Cooling fans stand on the floor of a kiosk and blow upward into it. An attendant reaches in near them, and loose cables run close by.
- Fan: 80 mm square; bore 76.4 mm, hub 35 mm.
- Four M4 studs on a 71.5 mm square pass up through the fan. The guard goes over them on top, and its nuts also hold the fan down.
- No finger may reach the blades, which run 5 mm under the fan's upper face.
- Pass as much of the air as that allows.
- Room: 100 mm square.
- 200 a year.

A flat plate is enough, because the studs and nuts are there already. It is 2 mm 5052-H32, laser cut and tumbled, 84 mm square, so it covers the fan with 2 mm over on each side. Four 4.5 mm holes fit the studs.

The openings are curved slots 4 mm wide, with a tolerance of +0/−0.2 mm. They lie in four rings, at radii of 18, 24, 30 and 36 mm, with four slots in each. The outermost edge is at 38 mm, just inside the fan's bore. The plate stays solid inside 16 mm, where the hub blocks the air anyway.

Bars of 2 mm remain between the rings, and 4 mm between slots in a ring. The slots open about 2,270 of the 3,620 mm² between hub and bore, or 63%.

The slots' width keeps a fingertip off the blades. Behind a slot over 4 and up to 6 mm wide, ISO 13857 asks for 10 mm to the blades; the plate and the gap under it give 2 + 5 = 7 mm, which is 3 mm too little. So the slots (`GRILLE_SLOT`) are 4 mm wide and never wider, for which 2 mm is enough. The fourth ring wins back the air that narrower slots cost.

The part in build123d (millimetres):

```python
"""Fan guard."""

import math
from build123d import *

SHEET = 2
CLEAR = {2.5: 2.9, 3: 3.4, 4: 4.5, 5: 5.5, 6: 6.6, 8: 9}  # ISO 273, medium
FAN = 80
FAN_HOLES = 71.5
GRILLE_SLOT = 4  # +0/-0.2: behind a wider slot, the blades would be too near for a fingertip
GRILLE_WEB = 4
FAN_RINGS = (18, 24, 30, 36)


def grille(rings):
    """Curved slots, four in each ring."""
    with BuildSketch(mode=Mode.PRIVATE) as slots:
        for r in rings:
            web = math.degrees((GRILLE_SLOT + GRILLE_WEB) / r)
            with BuildLine(mode=Mode.PRIVATE) as arcs:
                for k in range(4):
                    CenterArc((0, 0), r, 90 * k + web / 2, 90 - web)
            for arc in arcs.edges():
                SlotArc(arc, GRILLE_SLOT)
    return slots.sketch


with BuildPart() as guard:
    with BuildSketch():
        RectangleRounded(FAN + 4, FAN + 4, 5)
        add(grille(FAN_RINGS), mode=Mode.SUBTRACT)
        with GridLocations(FAN_HOLES, FAN_HOLES, 2, 2):
            Circle(CLEAR[4] / 2, mode=Mode.SUBTRACT)
    extrude(amount=SHEET)

result = guard.part
```
